- Job: the fixed half of a transformer tank's oil drain. It holds a screwed plug, and over that a cap that seals a second time.
- It sits for good in a 24 hole in the tank's end wall, of 4 mm mild steel.
- Datum for the fittings: the body's outer end face.
- Plug: M20 x 1.5, with a 16 mm rubber-faced nose. Its head lands on the datum when the rubber is squeezed from 2 to 1.6, with the nose's seat 24 inside. Two turns open it.
- Cap: M36 x 1.5, with a mouth 44 across that must land 16 behind the datum. Its ring seal, 29 to 34.5 across, presses on the datum face.
- Room: a leg 57 to one side of the axis, fin rods 96 above, ground 76 below; fins reach 100 out.
- Mineral oil to 100 °C, at up to 42 kPa; rain outside.
- 1,000 a year.

The body stays in the wall for good, so it is welded in. Mild steel suits the weld, and all the working faces are round, so it is turned from bar. The seat and both threads are cut in one chucking, which keeps the seat square to the plug.

A spigot of 23.8 centres the body in the wall's hole and ends flush inside. The 10 mm oil bore opens into the M20 thread, and the step between them, 24 deep, is the plug's seat. A recess 4 long there lets the thread run out before the seat.

Outside is the M36 thread, ending in a groove at a collar 44 across. The cap's mouth lands on this collar, 16 behind the end face, so a spanner can't overcrush the cap's seal. The end face does the same for the plug's head. Behind the collar the neck is 32 across, and the whole body stands 46 out, inside the fins' reach.

The model, in build123d:

```python
"""Drain body. The wall's outer face lies on z = 0, and z points outward; the fittings' datum, the end face, is at z = DRAIN_L."""

from build123d import *

FINE_PITCH = 1.5
EDGE = 0.5
END_EDGE = 1
PLATE_T = 4  # the tank's end wall
WELD_GAP = 0.2
RUNOUT_W = 4
DRAIN_HOLE = 24
DRAIN_BORE = 10
DRAIN_NECK_D, DRAIN_NECK_L, DRAIN_SEAT, DRAIN_SHOULDER, DRAIN_L, DRAIN_THREAD_D = 32, 26, 22, 30, 46, 36
DRAIN_CAP_D = 44
PLUG_D = 20
UP = (Align.CENTER, Align.CENTER, Align.MIN)


def outline(points, plane=Plane.XZ):
    """A closed outline through (u, v) or (u, v, corner radius)."""
    with BuildSketch(plane) as sketch:
        with BuildLine():
            Polyline(*[point[:2] for point in points], close=True)
        make_face()
        for u, v, radius in [point for point in points if len(point) == 3]:
            fillet(sketch.vertices().sort_by_distance((u, v))[0], radius)
    return sketch.sketch


def tube(bore, outside, height):
    """A washer, ring or tube that stands on z = 0."""
    with BuildPart() as part:
        with BuildSketch():
            Circle(outside / 2)
            Circle(bore / 2, mode=Mode.SUBTRACT)
        extrude(amount=height)
    return part.part


def rod(diameter, length, edge=0.0):
    """A round bar that stands on z = 0."""
    with BuildPart() as part:
        Cylinder(diameter / 2, length, align=UP)
        if edge:
            chamfer(part.edges().filter_by(GeomType.CIRCLE), edge)
    return part.part


def outer_runout(diameter, pitch, z):
    """The groove, two pitches wide from z upward, in which an outside thread ends."""
    return Pos(Z=z) * tube(diameter - 1.6 * pitch, diameter + 1, 2 * pitch)


def inner_runout(diameter, width, z):
    """The recess, from z upward, in which an inside thread ends."""
    return Pos(Z=z) * rod(diameter + 0.5, width)


def rim_at(part, diameter, z):
    """The round edge of that diameter at that height."""
    return part.edges().filter_by(GeomType.CIRCLE).filter_by(lambda edge: abs(2 * edge.radius - diameter) + abs(edge.arc_center.Z - z) < 1e-4)


spigot, neck, flange, thread = (DRAIN_HOLE - WELD_GAP) / 2, DRAIN_NECK_D / 2, DRAIN_CAP_D / 2, DRAIN_THREAD_D / 2
with BuildPart() as body:
    revolve(outline([
        (0, -PLATE_T), (spigot, -PLATE_T), (spigot, 0), (neck, 0), (neck, DRAIN_NECK_L), (flange, DRAIN_NECK_L),
        (flange, DRAIN_SHOULDER), (thread, DRAIN_SHOULDER), (thread, DRAIN_L), (0, DRAIN_L),
    ]), Axis.Z)
    with Locations((0, 0, DRAIN_L)):
        CounterBoreHole(DRAIN_BORE / 2, PLUG_D / 2, DRAIN_L - DRAIN_SEAT)
    add([outer_runout(DRAIN_THREAD_D, FINE_PITCH, DRAIN_SHOULDER), inner_runout(PLUG_D, RUNOUT_W, DRAIN_SEAT)], mode=Mode.SUBTRACT)
    chamfer(rim_at(body, DRAIN_THREAD_D, DRAIN_L), END_EDGE)
    chamfer(rim_at(body, PLUG_D, DRAIN_L) + rim_at(body, 2 * spigot, -PLATE_T) + rim_at(body, DRAIN_CAP_D, DRAIN_NECK_L), EDGE)

result = body.part
```
